- Job: the pipe connection of a vacuum gate valve, one on each side of its case.
- Standard: ISO-KF 50, for ordinary centring rings and hinged clamps.
- Datum: the port's outer face, which lies 35 mm from the valve's middle plane so that the two ports are 70 mm apart.
- Below it sits a 304 ring on the case. The ring's top is 13 mm from the datum. It has a round recess, 56.2 mm wide, with its floor 14.5 mm from the datum, and a 50.8 mm bore beyond.
- The clamp needs free space between its flange and that ring.
- Loads: 1 bar from outside, and the valve, up to 5 kg (49 N), hangs from its two ports.
- Inside is clean vacuum at 1e-8 mbar. The body is baked at 150 °C.
- The joint to the ring is permanent and helium tight.
- Quantity: 800 a year.

The standard settles the clamped end: 75 mm outside, a 3 mm rim with a 15° back, and a recess 52.2 mm wide and 2.5 mm deep for the centring ring. The sloping back turns the clamp's squeeze into a pull along the pipe.

The rest is a plain neck, 56 mm outside and 50.8 mm inside. Its 2.6 mm wall sees only 0.1 × 28 / 2.6 = 1.1 MPa from the atmosphere, so pressure does not decide it. The neck drops 1.5 mm into the ring's recess, which centres it for welding. Above the ring 7.5 mm of straight neck stays free for the clamp.

All surfaces are round about one axis, so I turn the part from 304 hollow bar, which saves boring out the core. It is welded from inside, so that no crevice is left open to the vacuum, and then electropolished. The outer edge has a 0.3 mm chamfer.

CAD program (OpenSCAD, mm):

```openscad
// KF flange. z = 0 is the neck's foot, on the floor of the ring's recess; the port's outer face is on top, at z = 14.5.

$fn = 180;

// The KF_ sizes are those of ISO 2861 KF-50; the others are the valve's own.
KF_D = 75;
KF_RIM = 3;
KF_TAPER = 15;
KF_RECESS = 52.2;
KF_DEPTH = 2.5;
BORE = 50.8;
NECK_D = 56;
FACE_Z = 35;
SKIRT_LAND = 1.5;
SKIRT_CONE = 6.5;
REGISTER = 1.5;
CASE_H = 28;
WALL = 2.5;
EDGE = 0.3;
WALL_Z = CASE_H / 2 - WALL;
RING_H = WALL + SKIRT_LAND + SKIRT_CONE;
STUB_H = FACE_Z - WALL_Z - RING_H + REGISTER;

module kf_outline() {
    back = (KF_D - NECK_D) / 2 * tan(KF_TAPER);
    polygon([
        [BORE / 2, 0],
        [NECK_D / 2, 0],
        [NECK_D / 2, STUB_H - KF_RIM - back],
        [KF_D / 2, STUB_H - KF_RIM],
        [KF_D / 2, STUB_H - EDGE],
        [KF_D / 2 - EDGE, STUB_H],
        [KF_RECESS / 2, STUB_H],
        [KF_RECESS / 2, STUB_H - KF_DEPTH],
        [BORE / 2, STUB_H - KF_DEPTH]
    ]);
}

rotate_extrude() kf_outline();
```
